- Puts a small brushed motor's torque into a gear train: 4.3 mN·m at stall, 15,000 rpm free.
- Motor shaft: 1.5 mm, with a straight knurl 1.58 over its ridges. Datum: top of the deck above the motor; the shaft ends at z 2.3.
- Wheel to drive: 51 teeth, module 0.3, 20°, tip 15.7, root 14.45, z 0.2 to 1.2, at 9.3 mm centres. Reduction 4.64.
- A fixed bridge spans the shaft at z 2.6.
- The motor goes in from below with this part already on it, through a 5 mm hole.
- It must never slip, also when the motor is hot. 200,000 a year.

A reduction of 4.64 from 51 teeth gives 11 teeth. With a shift of 0.25 module the tip is 4 mm across, which passes the 5 mm hole.

The root is 2.7 mm and the bore 1.5 mm, so only 0.6 mm of wall holds the press fit. Plastic that thin would creep and let go on a hot shaft. Brass holds, and C360 turns and hobs fast. The blank is turned, drilled and parted from rod, then hobbed on its bore so that the teeth run true to the shaft.

The wheel is only 1 mm wide, but the pinion is 2.2 mm long to give the knurl more grip. At stall the knurl carries 4.3 / 0.75 = 5.7 N. Starting at z 0.1, the pinion ends flush with the shaft and 0.3 mm under the bridge. A 0.15 mm chamfer leads the shaft in.

CAD program (build123d, mm):

```python
"""Pinion. Its lower end, which the shaft enters, lies on z = 0 here; that is z 0.1 from the deck."""

import math
from collections import namedtuple
from build123d import *

Ring = namedtuple("Ring", "teeth tip_d root_d")
Stage = namedtuple("Stage", "module centres shift backlash pinion wheel")
STAGE_1 = Stage(0.3, 9.3, 0.25, 0.06, Ring(11, 4, 2.7), Ring(51, 15.7, 14.45))
PRESSURE_ANGLE = 20
PINION_THINNING = 0.015
PINION_L = 2.2
PINION_BORE = 1.5
PINION_CHAMFER = 0.15
LOW = (Align.CENTER, Align.CENTER, Align.MIN)


def polar(radius, degrees):
    return radius * math.cos(math.radians(degrees)), radius * math.sin(math.radians(degrees))


def circles_at(part, z, d):
    """The round edges of diameter d at height z."""
    return [e for e in part.edges().filter_by(GeomType.CIRCLE) if abs(e.arc_center.Z - z) < 1e-3 and abs(2 * e.radius - d) < 0.2 and e.is_closed]


def involute(angle):
    return math.tan(angle) - angle


def tooth_outline(module, ring, thickness, first):
    """Involute spur teeth of that thickness on the reference circle, with full round roots; the first tooth points to the angle first."""
    alpha, step = math.radians(PRESSURE_ANGLE), 360 / ring.teeth
    base_r, tip_r, root_r = module * ring.teeth / 2 * math.cos(alpha), ring.tip_d / 2, ring.root_d / 2

    def half(radius):
        return math.degrees(thickness / (module * ring.teeth) + involute(alpha) - involute(math.acos(base_r / radius)))

    round_r = 0
    for _ in range(20):  # the round of the root touches both flanks
        centre_r = max(root_r + round_r, base_r)
        round_r = base_r * math.radians(step / 2 - half(centre_r))
    foot_r = math.hypot(base_r, max(math.sqrt(centre_r**2 - base_r**2) - round_r, 0))
    waist_r = foot_r + 0.4 * (tip_r - foot_r)
    with BuildSketch() as outline:
        with BuildLine():
            for k in range(ring.teeth):
                at = first + k * step
                ThreePointArc(*[polar(r, at - half(r)) for r in (foot_r, waist_r, tip_r)])
                Line(polar(tip_r, at - half(tip_r)), polar(tip_r, at + half(tip_r)))
                ThreePointArc(*[polar(r, at + half(r)) for r in (tip_r, waist_r, foot_r)])
                ThreePointArc(polar(foot_r, at + half(foot_r)), polar(root_r, at + step / 2), polar(foot_r, at + step - half(foot_r)))
        make_face()
    return outline.sketch


def pinion_thickness(stage):
    return stage.module * (math.pi / 2 + 2 * stage.shift * math.tan(math.radians(PRESSURE_ANGLE))) - PINION_THINNING


def pinion_outline(stage):
    return tooth_outline(stage.module, stage.pinion, pinion_thickness(stage), 0)


with BuildPart() as pinion:
    extrude(pinion_outline(STAGE_1), PINION_L)
    Cylinder(PINION_BORE / 2, PINION_L, align=LOW, mode=Mode.SUBTRACT)
    chamfer(circles_at(pinion, 0, PINION_BORE), PINION_CHAMFER)

result = pinion.part
```
